Thin steel capillaries, 1.59 mm across, run over the front of a laboratory instrument and need to be parked there. Design a holder that fits a 5 mm round hole in a 3.5 mm plastic wall, goes in from the front by hand and stays in when a tube is pulled out. The tube lies parallel to the wall and is pressed in and pulled out with the fingers, often, without scratches or kinks. Solvent may splash on it. We need 5,000 a year.

The holder has to grip a tube and snap into a wall, and a soft material does both in one piece. It is moulded in TPE; 5,000 a year justify a small tool. Because of the solvent, the grade must be a vulcanizate of EPDM in polypropylene (TPV), which stands splashes of water, alcohols and acetonitrile. Hexane, toluene and tetrahydrofuran swell it, so these must be wiped off at once, and a holder that has swollen must be replaced.

The head is an oval dome, 13 x 10.4 mm and 4.5 mm high, which covers the hole and gives the tube a long bearing. A slit 1.3 mm wide and 3 mm deep runs along the longer axis. The 1.59 mm tube spreads it by 0.29 mm, and that squeeze holds it.

Behind the head, a 5 mm stem fills the hole over the full 3.5 mm of wall. It ends in a barb 6.2 mm across, which must squeeze through the hole and then opens behind it. The barb tapers to 3.6 mm at its tip, so it finds the hole and goes in by thumb. Its step toward the wall is square, so it resists being pulled out.

The part in CadQuery (millimetres):

```python
"""Tube holder. A soft button whose slit grips a capillary; its barb snaps behind the panel."""

import cadquery as cq

WALL = 3.5
HOLDER_W, HOLDER_H, HOLDER_T, HOLDER_STEM, HOLDER_SLIT = 13, 10.4, 4.5, 5, 1.3

stem = HOLDER_STEM / 2

sections = [
    cq.Workplane("XY", origin=(0, 0, z)).ellipse(size * HOLDER_W / 2, size * HOLDER_H / 2).val()
    for z, size in ((0, 1), (0.6 * HOLDER_T, 0.95), (0.9 * HOLDER_T, 0.8), (HOLDER_T, 0.62))
]
button = cq.Workplane(obj=cq.Solid.makeLoft(sections))

slit = (
    cq.Workplane("XY", origin=(0, 0, HOLDER_T - 3))
    .box(HOLDER_W + 1, HOLDER_SLIT, HOLDER_T, centered=(True, True, False))
)

barb = (
    cq.Workplane("XZ")
    .polyline([
        (0, -WALL - 3),
        (stem - 0.7, -WALL - 3),
        (stem + 0.6, -WALL - 0.5),
        (stem + 0.6, -WALL),
        (stem, -WALL),
        (stem, 0),
        (0, 0),
    ])
    .close()
    .revolve(360, (0, 0, 0), (0, 1, 0))
)

result = button.cut(slit).union(barb)
```
